Please design the closed end of a floating air cylinder that releases the tool in a milling spindle. Heights count from its open face, on the axis. A spigot, 62.95 x 2, enters there, and a piston 62.8 across and 6 thick, its top dished 1.5 deep over 57, travels 10.5 inside. The air below it must escape to the room around the cylinder, which is vented. Air at 6 bar arrives above the piston through a loose tube at (21.5, −15.5), 9.8 across with an O-ring near its end, which stands at 20.5. The tube's other end sits in a fixed part, and nothing else stops the cylinder turning. A spring on the axis, 16 across, holds the cylinder down; it runs from 20.5 to 46. Four M4 x 80 screws on a 37.5 radius, at 45 degrees, tie the stack to a threaded floor at −43 and need 10 mm of thread. The cylinder slides 1 mm in an 86 bore, with cables clipped to its ±x sides by M3 screws. 300 a year.

The screws give the height: 80 long, with 10 in the thread, they put the top face at 27. The bore of 63 mm is 18.5 deep, for spigot, travel and piston, so the ceiling is 8.5 thick. Two slots at the open face, 6 wide and 3 high, reach 1 mm past the spigot and let out the air below the piston.

Pressure alone would need far less, as 1.24 × 0.6 × 31.5² / 8.5² is only 10 MPa, even if the thin walls don't stiffen its edge. The thickness is used by what enters from above. A 10 mm socket, 6.5 deep, takes the tube and its O-ring, and a 4 mm hole leads the air on. Being 26.5 mm off the axis, the tube also keeps the cylinder from turning. A pocket of 16.6 mm seats the spring at the same depth, over 2 mm of metal. The M3 threads for the cable clips go into the ceiling's sides, since the walls beside the bore are only 3 mm.

Corners rounded to 85.6 guide it in the 86 bore, and flats 69 apart leave room for cables. It is milled from 6061-T6 and hard anodised for the sliding seal.

CAD program (FreeCAD, mm):

```python
"""Top liner. The air tube feeds it and keeps it from turning; a spring on its axis holds it down."""

import math
import FreeCAD as App
import Part
from FreeCAD import Vector


def polar(r, angle):
    return r * math.cos(math.radians(angle)), r * math.sin(math.radians(angle))


def circle_of(r, count, start=0):
    return [polar(r, start + 360 * i / count) for i in range(count)]


STAGES = 3
CLEAR = {3: 3.4, 4: 4.5, 6: 6.6}
PASSAGE_D = 4
RELEASE_AIR = (21.5, -15.5)
ROOM_D = 86
CLIP_Y = 7
CLIP_TAP = 6
DRAW_STROKE = 8.5
DISC_Z = 76
DISC_H = 142
PLUNGER_Z = DISC_Z + DISC_H
PLUNGER_H = 28
BORE, LINER_W, LINER_D, LINER_SPIGOT, CEILING, TOP_CEILING = 63, 69, ROOM_D - 0.4, 2, 3, 8.5
PISTON_H = 6
RAM_GAP = 1
FLOAT = 1
STROKE = FLOAT + RAM_GAP + DRAW_STROKE
BORE_H = LINER_SPIGOT + STROKE + PISTON_H
LINER_H, TOP_LINER_H = BORE_H + CEILING, BORE_H + TOP_CEILING
FLOOR_Z, FLOOR_H = PLUNGER_Z + PLUNGER_H + RAM_GAP, 15
LINER_ZS = [FLOOR_Z + FLOOR_H + i * LINER_H for i in range(STAGES)]
LINER_TOP = LINER_ZS[-1] + TOP_LINER_H
LINER_SCREWS = circle_of(37.5, 4, 45)
VENT_W = 6
VENT_H = LINER_SPIGOT + 1
SPRING_POCKET_D = 16.6
TUBE_D = 10
TUBE_Z = LINER_TOP - 6.5
CLIP_ZS = [FLOOR_Z + FLOOR_H / 2, LINER_TOP - TOP_CEILING / 2]


def section(outside, inside=()):
    """Half section of a round piece from its outside and inside, each as (diameter, height), rising."""
    inside = inside or [(0, outside[0][1]), (0, outside[-1][1])]
    points = [Vector(0, d / 2, z) for d, z in [*outside, *reversed(inside)]]
    return Part.Face(Part.makePolygon(points + points[:1]))


def inner(d, z0, z1, c=0.3):
    """A plain bore with both mouths chamfered."""
    return [(d + 2 * c, z0), (d, z0 + c), (d, z1 - c), (d + 2 * c, z1)]


def pockets(part, places, d, z0, z1):
    """Flat-bottomed holes between two heights."""
    for x, y in places:
        part = part.cut(Part.makeCylinder(d / 2, abs(z1 - z0), Vector(x, y, min(z0, z1))))
    return part


def point(d):
    """Length of a 140 degree drill point."""
    return d / 2 * math.tan(math.radians(20))


def side_tapped(part, places, d, pitch, depth):
    """Blind threads square to the faces that look along x."""
    core, end = round(d - pitch, 1), depth + 3 * pitch
    for place in places:
        start = Vector(*place)
        inward = Vector(-1 if place[0] > 0 else 1, 0, 0)
        part = part.cut(Part.makeCylinder(d / 2, depth, start, inward))
        part = part.cut(Part.makeCylinder(core / 2, end, start, inward))
        part = part.cut(Part.makeCone(core / 2, 0, point(core), start + inward * end, inward))
    return part


def round_piece(outside, inside=()):
    return section(outside, inside).revolve(Vector(0, 0, 0), Vector(0, 0, 1), 360)


def mouth(part, d, depth, lead=0.5):
    """A blind bore from below, with its lead-in."""
    return part.cut(round_piece([(d + 2 * lead, 0), (d, lead), (d, depth)]))


def liner_block(z0, z1):
    """Its round corners are guided; the wires pass its flats."""
    block = Part.makeBox(LINER_W, LINER_W, z1 - z0, Vector(-LINER_W / 2, -LINER_W / 2, z0))
    return block.common(Part.makeCylinder(LINER_D / 2, z1 - z0, Vector(0, 0, z0)))


def liner_of(height):
    part = liner_block(0, height)
    part = mouth(part, BORE, BORE_H)
    part = part.cut(Part.makeBox(VENT_W, LINER_D, VENT_H, Vector(-VENT_W / 2, -LINER_D / 2, 0)))
    return pockets(part, LINER_SCREWS, CLEAR[4], 0, height)


def clip_screws(z):
    return [(side * LINER_W / 2, side * CLIP_Y, z) for side in (-1, 1)]


floor = TUBE_Z - LINER_ZS[-1]
part = liner_of(TOP_LINER_H)
part = pockets(part, [(0, 0)], SPRING_POCKET_D, floor, TOP_LINER_H)
air = round_piece([(PASSAGE_D, BORE_H), (PASSAGE_D, floor), (TUBE_D, floor), *inner(TUBE_D, floor, TOP_LINER_H, 0.5)[2:]])
part = part.cut(air.translated(Vector(*RELEASE_AIR, 0)))
part = side_tapped(part, clip_screws(CLIP_ZS[1] - LINER_ZS[-1]), 3, 0.5, CLIP_TAP)

result = part.removeSplitter()
Part.show(result)
```
